- Carries the controller, radio and motor drivers of a toy quadcopter, 3 A a motor.
- Datum: craft's middle, underside of the board, x to the nose.
- Four duct walls, outer radius 25.2 mm, stand round it; their axes are at radius 43, at 45° and every 90°.
- Posts for 1.4 mm screws: (-21.3, 0) and (0, ±21.3). A rest at (19.7, 0).
- Through-hole parts: 3-pole socket at x -15.8 and 4-pole at x 17.6, both across the craft, pitch 1.25; battery leads at (22.4, ±1.3), 1.3 mm thick; antenna wire, 0.5 mm, at (3.7, 21).
- A lamp shines into the rear left duct; its legs come down at (-33.2 ± 1.27, 1.5).
- The battery latch is stopped by the underside at (-29, 0), with up to 10 N.
- Belly floor 5.3 mm below.
- 100,000 a year.

The ducts leave a cross-shaped space, so the board is a cross. It is 48 mm wide, and its four scallops of radius 26.2 mm keep 1 mm from the duct walls. The corners of a plain rectangle this size would run into them.

A finger 6.8 mm wide reaches back to x -36.2. It brings the lamp's legs to the rear duct, and its root is the stop for the latch. The 10 N push acts 7.8 mm behind the rear screw. Across the roughly 10 mm of board left beside the screw hole, that is 10 x 7.8 x 6 / (10 x 0.8²) = 73 MPa, which FR4 carries easily. So 0.8 mm is thick enough, and saves weight against a thicker board.

The screw holes are 1.7 mm for 1.4 mm screws. The battery pads have 1.2 mm holes for the bared strands. It is an etched FR4 board, routed to shape, with 1.5 mm radii at most corners.

CAD program (CadQuery, mm):

```python
"""Flight board. A cross that fits between the ducts; its tail carries the status lamp and is the stop of the battery latch"""

import cadquery as cq

ARM = 43
DUCT_ANGLES = (45, 135, 225, 315)  # front left, rear left, rear right, front right
CLEAR_D = 1.7
LAMP_AT = (-33.2, 3.9, 20.4)
LAMP_LEGS = 2.4
LAMP_PITCH = 2.54
LAMP_HOLE = 0.9
BOARD_THICK = 0.8
BOARD_ARM = 24
BOARD_NOSE = 26.5
BOARD_TAIL = 27.5
BOARD_SCALLOP = 26.2
BOARD_SCREWS = [(-21.3, 0), (0, 21.3), (0, -21.3)]
FINGER_END = -36.2
FINGER_HALF = 3.4
PITCH = 1.25
PIN_HOLE = 0.5
LIGHT_SOCKET, VIDEO_SOCKET, POWER_PADS_X, POWER_HOLE = (-15.8, 0, 90), (17.6, 0, 90), 22.4, 1.2  # x, y, turn
ANTENNA_AT = (3.7, 21)
ANTENNA_D = 0.5
POLE_PITCH = 2.6


def flight_board_blank():
    finger = (
        cq.Workplane("XY")
        .center(FINGER_END / 2, 0)
        .rect(-FINGER_END, 2 * FINGER_HALF)
        .extrude(BOARD_THICK)
    )
    scallops = (
        cq.Workplane("XY")
        .polarArray(ARM, DUCT_ANGLES[0], 360, len(DUCT_ANGLES))
        .circle(BOARD_SCALLOP)
        .extrude(BOARD_THICK)
    )
    return (
        cq.Workplane("XY")
        .moveTo((BOARD_NOSE - BOARD_TAIL) / 2, 0)
        .rect(BOARD_NOSE + BOARD_TAIL, 2 * BOARD_ARM)
        .extrude(BOARD_THICK)
        .cut(scallops)
        .union(finger)
        .edges("|Z")
        .filter(lambda corner: abs(corner.Center().x + BOARD_TAIL) > 0.1)
        .fillet(1.5)
        .edges("|Z")
        .filter(lambda corner: abs(corner.Center().x + BOARD_TAIL) < 0.1)
        .fillet(0.5)
    )


def top(body):
    return body.faces(">Z").workplane(origin=(0, 0, 0))


board = top(flight_board_blank()).pushPoints(BOARD_SCREWS).hole(CLEAR_D)
for poles, (x, y, turn) in ((3, LIGHT_SOCKET), (4, VIDEO_SOCKET)):
    board = (
        top(board)
        .transformed(rotate=(0, 0, turn), offset=(x, y, 0))
        .rarray(PITCH, 1, poles, 1)
        .hole(PIN_HOLE)
    )
board = top(board).center(POWER_PADS_X, 0).rarray(1, POLE_PITCH, 1, 2).hole(POWER_HOLE)
board = top(board).center(LAMP_AT[0], LAMP_AT[1] - LAMP_LEGS).rarray(LAMP_PITCH, 1, 2, 1).hole(LAMP_HOLE)
board = top(board).pushPoints([ANTENNA_AT]).hole(ANTENNA_D + 2 * 0.1)

result = board
```
